A motor controller sits in a finned case on an aircraft's boom, in rain and rotor wash. Its leads leave through the end cap. Design the seal that grips them there.

- Three phase leads of 6.5 mm, side by side at 12 mm pitch.
- One sensor lead of 3 mm, 8 mm below the middle phase lead.
- The cap's wall has a hole for each lead, 1 mm larger than the lead.
- The seal is fixed to the inside of that wall. The pocket is 57 mm wide and 28 mm high there, behind a mouth 53 mm wide; the phase leads' line is 22 mm above its floor.
- Leads are pushed through before the cap is closed. They must not chafe on the wall or slide under vibration.
- Splash water, dust, traces of petrol and oil, frost to summer heat.
- Four controllers an aircraft, so 160 a year.

Splash sealing on round leads needs only a tight hole in soft material. A flat piece of 3 mm NBR does it, and NBR bears petrol and oil. At 160 a year, cutting from sheet by laser avoids a rubber mould.

Every hole is 0.5 mm smaller than its lead: 6 mm for the phases and 2.5 mm for the sensor. The rubber therefore grips, and centres each lead in the cap's larger hole, away from the edge. The piece is 40 x 18 mm with 3 mm corners. That leaves 6 mm of rubber between phase leads, nearly 4 mm between the middle one and the sensor lead, and at least 2.5 mm to the rim, while it covers all four wall holes. It fits the pocket with 0.5 mm to spare at the top, and its flat face is glued to the wall.

The model, in CadQuery:

```python
"""Lead grommet. Grips and seals the motor's leads behind the end cap's wall.
x = 0 is the face glued to that wall; z = 0 lies 2 mm under the pocket's floor."""

import cadquery as cq

PHASE_PORT = (12, 24)
PHASE_D = 6.5
SEAL_T = 3

MOTOR_LEADS = [(k * PHASE_PORT[0], PHASE_PORT[1], PHASE_D) for k in (-1, 0, 1)] + [(0, PHASE_PORT[1] - 8, 3)]
leads = MOTOR_LEADS
width = 3 * PHASE_PORT[0] + 4
z0 = PHASE_PORT[1] - 12.5
z1 = PHASE_PORT[1] + 5.5
t = SEAL_T

part = (
    cq.Workplane("YZ")
    .center(0, (z0 + z1) / 2)
    .rect(width, z1 - z0)
    .extrude(-t)
    .edges("|X")
    .fillet(3)
)
for y, z, d in leads:
    part = part.cut(cq.Workplane("YZ").center(y, z).circle((d - 0.5) / 2).extrude(-t))

result = part
```
